- Turns the water for a pool cleaner's turbine through 90°, between a fixed port and a soft hose.
- Port: a round socket in an ABS moulding, 9 mm deep and 9.68 mm across at its floor, widening by 0.6° each side. The joint is permanent.
- Hose: 10 mm bore, 15 mm outside, held by a narrow tie. Its axis crosses the port's axis 22 mm from the socket's floor.
- Flow: 7 litres a minute with little loss. Pressure: 2.2 bar running, 3.5 bar at worst.
- The hose's direction round the port is set in assembly.
- Chlorinated water to 35 °C.
- Each cleaner has one at either end of the hose: 30,000 a year.

The socket is ABS and the joint permanent, so the elbow is ABS as well and is solvent cemented. Its spigot is 9.6 mm at the tip and tapers like the socket, so it slides home at any angle and the film of cement stays even.

Both legs are 22 mm long. The other ends in a 10 mm barb with a bead of 11.2 mm, and the tie sits behind the bead. A 13.4 mm ball joins the legs and keeps the wall whole round the corner.

The bore narrows from 7.2 mm at the barb's mouth to about 6.7 mm at the corner. Seven litres a minute run there at 3.3 m/s, a velocity head of only 0.05 bar. The thinnest wall, about 1 mm at the spigot's tip, sees 0.35 × 7.5 / 2.1 = 1.3 MPa at 3.5 bar.

It is injection moulded, parted through both axes, with a slide for each bore.

The part in CadQuery (millimetres):

```python
"""Elbow. Spigot toward -z, barb toward +x. Their axes cross at the origin; the socket's floor is at z = -22."""

from math import radians, tan
import cadquery as cq

FINE_DRAFT = 0.6  # both bores, and the spigot's taper
ELBOW_LEG = 22
ELBOW_SPIGOT_D = 9.6
ELBOW_BORE, ELBOW_BALL = 7.3, 13.4
TURBINE_HOSE_BORE = 10


def slope(height, angle):
    return height * tan(radians(angle))


def spigot_bore():
    return (
        cq.Workplane("XY", origin=(0, 0, -ELBOW_LEG))
        .circle((ELBOW_BORE + 0.2) / 2)
        .extrude(ELBOW_LEG + 3.8, taper=FINE_DRAFT)
    )


def barb_bore():
    mouth = cq.Plane(origin=(ELBOW_LEG, 0, 0), xDir=(0, 1, 0), normal=(-1, 0, 0))
    return cq.Workplane(mouth).circle((ELBOW_BORE - 0.1) / 2).extrude(ELBOW_LEG, taper=FINE_DRAFT)


spigot, barb = ELBOW_SPIGOT_D / 2, TURBINE_HOSE_BORE / 2

ball = (
    cq.Workplane("XY")
    .sphere(ELBOW_BALL / 2)
    .rotate((0, 0, 0), (0, 0, 1), 45)
    .rotate((0, 0, 0), (1, 0, 0), 90)
)
spigot_leg = (
    cq.Workplane("XZ")
    .polyline([
        (0, 0),
        (6.2, 0),
        (6.2, -6),
        (spigot + slope(ELBOW_LEG - 7, FINE_DRAFT), -7),
        (spigot, 0.3 - ELBOW_LEG),
        (spigot - 0.1, -ELBOW_LEG),
        (0, -ELBOW_LEG),
    ])
    .close()
    .revolve(360, (0, 0, 0), (0, 1, 0))
)
barb_leg = (
    cq.Workplane("XZ")
    .polyline([
        (1, 0),
        (1, 6),
        (6, 6),
        (7, barb),
        (ELBOW_LEG - 5, barb),
        (ELBOW_LEG - 4.5, barb + 0.6),
        (ELBOW_LEG, barb - 0.3),
        (ELBOW_LEG, 0),
    ])
    .close()
    .revolve(360, (0, 0, 0), (1, 0, 0))
)

elbow = ball.union(spigot_leg).union(barb_leg).cut(spigot_bore()).cut(barb_bore())

result = elbow
```
